Hedge shears turn on a single bolt that must follow one arm, so that the strokes do not unscrew its nut. Measured from the outer face of the first arm, that arm is 5.5 mm thick and turns on the bolt by an 11 mm round hole; the second fills the next 5.5 mm and has an 8.2 mm square hole with 0.5 mm corners, and on it sit a domed spring washer, 1.5 mm high when free and 0.6 mm when flat, and a 10 mm high M8 × 1.25 wing nut. A jammed stem loads the joint with 3.7 kN sideways, the washer pulls with about 400 N, rain and sap get in, and 20,000 bolts are needed a year.

A stock carriage bolt has its square right under the head and would key the wrong arm. This one is cold headed from 23MnB4 wire with a journal first and the square after it, then thread rolled, tempered to class 8.8 and zinc plated.

The journal is 10.85 mm, for 0.15 mm of play, and 5.2 mm long. That is 0.3 mm short of the first arm's thickness, so its end cannot hold the second arm off.

The 8.05 mm square reaches to 9 mm. Its corners are rounded to 10.6 mm across, so it passes through the round hole. Between the arms it carries 3.7 kN on 64 mm², or 58 MPa in shear.

The thread starts at 10.5 mm, below the 11.6 mm that the nut reaches with the washer flat. At 25 mm the shank fills the nut. The domed head is 20 mm across and gives the turning arm a broad face to rub on.

The model, in OpenSCAD:

```openscad
// Pivot bolt. The head bears on z = 0, the shank points to +z.

$fn = 96;

BOLT_D = 8;
BOLT_CHAMFER = 0.8;
PIVOT_HOLE = 11;  // in the lower arm
JOURNAL_L = 5.2;
SQUARE_HOLE = 8.2;
PIVOT_PLAY = 0.15;  // of journal and square in their holes; the plating leaves 0.1
BOLT_L = 25;
HEAD_D = 20;
HEAD_H = 4;
HEAD_RIM = 1.2;
SQUARE_END = 9;
SQUARE_R = 1;
JOURNAL_D = PIVOT_HOLE - PIVOT_PLAY;
SQUARE = SQUARE_HOLE - PIVOT_PLAY;
CROWN_H = HEAD_H - HEAD_RIM;
CROWN_R = (pow(HEAD_D / 2, 2) + pow(CROWN_H, 2)) / (2 * CROWN_H);
CROWN_ANGLE = asin(HEAD_D / 2 / CROWN_R);  // from the axis to the rim
CROWN_STEPS = 16;
eps = 0.01;

// domed head
module head() {
    rotate_extrude()
        polygon(concat(
            [for (i = [0 : CROWN_STEPS])
                let (a = CROWN_ANGLE * i / CROWN_STEPS)
                [CROWN_R * sin(a), -HEAD_H + CROWN_R * (1 - cos(a))]],
            [[HEAD_D / 2, 0], [0, 0]]
        ));
}

// sunk into the head by eps
module journal() {
    translate([0, 0, -eps])
        cylinder(d = JOURNAL_D, h = JOURNAL_L + eps);
}

// square
module square_neck() {
    linear_extrude(SQUARE_END)
        offset(r = SQUARE_R)
            square(SQUARE - 2 * SQUARE_R, center = true);
}

module shank() {
    rotate_extrude()
        polygon([
            [0, 0],
            [BOLT_D / 2, 0],
            [BOLT_D / 2, BOLT_L - BOLT_CHAMFER],
            [BOLT_D / 2 - BOLT_CHAMFER, BOLT_L],
            [0, BOLT_L]
        ]);
}

union() {
    head();
    journal();
    square_neck();
    shank();
}
```
